Inside each wing-tip pod of a drone, a plate must carry the cruise motor and hand its thrust to the pod. Everything is centred on the motor's axis: the pod's bore is 73 mm, its four M3 threads lie on a 63 mm circle, the motor's four M4 threads lie on a 30 mm circle at the same angles, and the motor's shaft end turns in the middle. The motor pulls with up to 40 N and 1.55 N m, its three leads and its cooling air have to get past, and eight plates are needed a year.

All the interfaces lie in one plane, so this is a flat disc: 2.5 mm 6061, laser cut, tumbled and anodised. At 71 mm across it has 1 mm of room in the pod's bore.

Holes of 3.4 and 4.5 mm take the M3 and M4 screws, and a 13 mm hole clears the shaft end. Four 17 mm holes on a 48 mm circle let air and leads through. I turn them 45° from the screws, so that a straight spoke 16.9 mm wide runs from each motor screw to a pod screw.

Each spoke carries 10 N over 16.5 mm. Taken as a plain cantilever, that is 165 N mm on 13.4 mm³ beside the M4 hole, or 12 MPa. The torque adds 12 N at each M3 screw. A thinner plate would hold too, but 2.5 mm gives the motor a stiff seat for a few grams.

CAD program (build123d, mm):

```python
"""Firewall."""

import math
from build123d import *

CUT = Mode.SUBTRACT
CLEAR = {3: 3.4, 4: 4.5, 5: 5.5}  # clearance holes
CRUISE_MOTOR = dict(d=52, high=42, bell=(8, 35), base=44, pcd=30, seat=20, teeth=12, hub=9)
FIREWALL_D = 71
FIREWALL_PCD = 63
PLATE_T = 2.5


def circle_of(pcd, count, start=0):
    return [(pcd / 2 * math.cos(a), pcd / 2 * math.sin(a)) for a in (math.radians(start + 360 * k / count) for k in range(count))]


def holes(d, places):
    """Cuts round holes out of the open sketch."""
    with Locations(*places):
        Circle(d / 2, mode=CUT)


FIREWALL_HOLES = circle_of(FIREWALL_PCD, 4, 0)

with BuildPart() as wall:
    with BuildSketch():
        Circle(FIREWALL_D / 2)
        holes(CLEAR[3], FIREWALL_HOLES)
        holes(CLEAR[4], circle_of(CRUISE_MOTOR["pcd"], 4, 0))
        holes(13, [(0, 0)])  # shaft end
        holes(17, circle_of(48, 4, 45))  # cooling air and leads
    extrude(amount=PLATE_T)

result = wall.part
```
